The cage of a pallet cart needs a rail across the top at each end, to tie the corner posts together.

- The posts are 63.5 mm square, 1,622.7 mm apart between centres, with their tops 2,386.5 mm above the rails. The new rail is welded onto them.
- Along each side another rail, 63.5 wide and high, meets it at the corner at a right angle. Outer faces are flush, and so are the tops.
- At one end of the cart a mast's fixing plate is welded to the outer face, close to a corner.
- Load: 1 kN at mid-span, down or sideways, from a leaning stack.
- No open tube ends, which would collect dust.
- Painted after welding; 12 a year.

Posts and side rails set the outside at 63.5 mm square, so I saw this rail from tube of that size with a 3.2 mm wall, in S235. As a simple beam, 1 kN at mid-span gives 406 N m, about 28 MPa and 1 mm of sag. The posts' welds make it stiffer still.

Both ends are cut at 45 degrees, with the short side toward the cage. The corners then close on the side rails' mitres and need no caps. The long side measures 1,686.2 mm, flush with the posts' outer faces.

Welding seals the ring of rails, and hot air in it would blow through the last seam. Two 6 mm vents in the underside, 684 mm either side of the middle, let it out. They face down, so dust does not settle in them.

The part in FreeCAD (millimetres):

```python
"""Top end rail.

It lies along x, with +y toward the cage and +z up. The origin is the middle of the tube,
2418.25 above the rails that the cart runs on.
"""

import math
import FreeCAD as App
import Part
from FreeCAD import Vector

DOWN = Vector(0, 0, -1)
SIDES = (-1, 1)  # either side of the rail's middle, along x
SKIN = 1.9
WIDTH = 1690
FRAME_X = WIDTH / 2 - SKIN
POST = 63.5
POST_TUBE = dict(w=POST, h=POST, wall=3.2, r=5)
POST_X = FRAME_X - POST / 2
VENT = 6


def holes(shape, d, depth, face, points):
    """Holes into the face that looks that way."""
    return shape.cut([Part.makeCylinder(d / 2, depth, p, face * -1) for p in points])


def rounded_bar(start, length, w, h, r):
    """A bar along x, w wide in y and h high in z, with its long edges rounded."""
    bar = Part.makeBox(length, w, h, Vector(start, -w / 2, -h / 2))
    return bar.makeFillet(r, [e for e in bar.Edges if e.BoundBox.XLength > length / 2])


def sawn(stock, ends, mitres=(0, 0)):
    """A length of stock along x, with its ends cut at the mitres."""
    w, h, wall, r = stock["w"], stock["h"], stock["wall"], stock["r"]
    spare = 100
    start = ends[0] - spare
    length = ends[1] - ends[0] + 2 * spare
    outside = rounded_bar(start, length, w, h, r)
    inside = rounded_bar(start, length, w - 2 * wall, h - 2 * wall, r - wall)
    tube = outside.cut(inside)

    # what the saw leaves, wider and higher than the stock
    slopes = [math.tan(math.radians(mitre)) for mitre in mitres]
    corners = [
        Vector(ends[0] - w * slopes[0], -w, -h),
        Vector(ends[1] - w * slopes[1], -w, -h),
        Vector(ends[1] + w * slopes[1], w, -h),
        Vector(ends[0] + w * slopes[0], w, -h),
    ]
    kept = Part.Face(Part.makePolygon(corners + corners[:1])).extrude(Vector(0, 0, 2 * h))
    return tube.common(kept)


MITRED = (45, -45)  # both ends, with the short side toward +w
half = POST_X

rail = sawn(POST_TUBE, (-half, half), MITRED)
rail = holes(rail, VENT, POST_TUBE["wall"], DOWN, [Vector(x * (half - 2 * POST), 0, -POST / 2) for x in SIDES])

result = rail
Part.show(result)
```
